Under the tank of a spraying drone, a loose spout leads the liquid to the pump's hose. This part holds the spout to the tank's threaded neck. Sizes are in mm, heights from the neck's lower end.

- Neck: HDPE, M44 x 2, threaded for 9 up from its end. A flange begins 12 up.
- Gasket: 43 across and 2 thick, under the neck's end. It seals when squeezed by 0.4.
- Spout: below the gasket, with a flange 41 across and 3 thick and a body 34 across. A hose fitting on its side begins 4 below the flange.
- The spout must be free to point any way until the joint is tight.
- Wet, gloved hands open and close it with about 2 N m, for cleaning.
- Pesticide and fertiliser run over it.
- One per drone, 300 drones a year.

If the spout itself were threaded, it would point wherever the thread stopped. A union nut leaves it free: the nut turns round the spout and only draws it up.

A 3 mm lip with a 34.4 mm opening passes the spout's body and carries its flange on a ring 3.3 mm wide. The lip stays clear of the hose fitting, which starts 4 mm below the flange. Above the lip come the flange, 3 mm, and the squeezed gasket, 1.6 mm. The nut is 17 mm high, so 9.4 mm are left to reach up the neck, and it stops short of the neck's flange.

Outside it is 54 mm across, with twelve grooves for wet gloves. At that radius 2 N m takes about 74 N of grip. The grooves are 1.5 mm deep and leave 3.5 mm of wall over the thread.

Acetal slides well on the HDPE thread and cuts cleanly. The nut is turned, bored and threaded, and the grooves are milled.

The part in CadQuery (millimetres):

```python
"""Outlet cap. A union nut: its lip draws the spout against the gasket, whichever way the spout points.

It stands on z = 0, mouth up; once tight, the neck's lower end lies at z = 7.6.
"""

import cadquery as cq

OUTLET_D = 44
OUTLET_CAP_D = 54
OUTLET_CAP_L = 17
SPOUT_D = 34
OUTLET_LIP = 3

GRIP_D, GRIP_L = 6, 11
OUTLET_CAP_OUT = [(OUTLET_CAP_D / 2 - 2, 0), (OUTLET_CAP_D / 2, 2), (OUTLET_CAP_D / 2, OUTLET_CAP_L - 0.5), (OUTLET_CAP_D / 2 - 0.5, OUTLET_CAP_L)]
OUTLET_CAP_LIP = [(SPOUT_D / 2 + 0.2, OUTLET_LIP), (SPOUT_D / 2 + 0.2, 0)]

cap = (
    cq.Workplane("XZ")
    .polyline([*OUTLET_CAP_OUT, (OUTLET_D / 2, OUTLET_CAP_L), (OUTLET_D / 2, OUTLET_LIP), *OUTLET_CAP_LIP])
    .close()
    .revolve(360, (0, 0), (0, 1))
)
grips = (
    cq.Workplane("XY")
    .workplane(offset=OUTLET_CAP_L - GRIP_L)
    .polarArray(OUTLET_CAP_D / 2 + 1.5, 15, 360, 12)
    .circle(GRIP_D / 2)
    .extrude(GRIP_L)
)

result = cap.cut(grips)
```
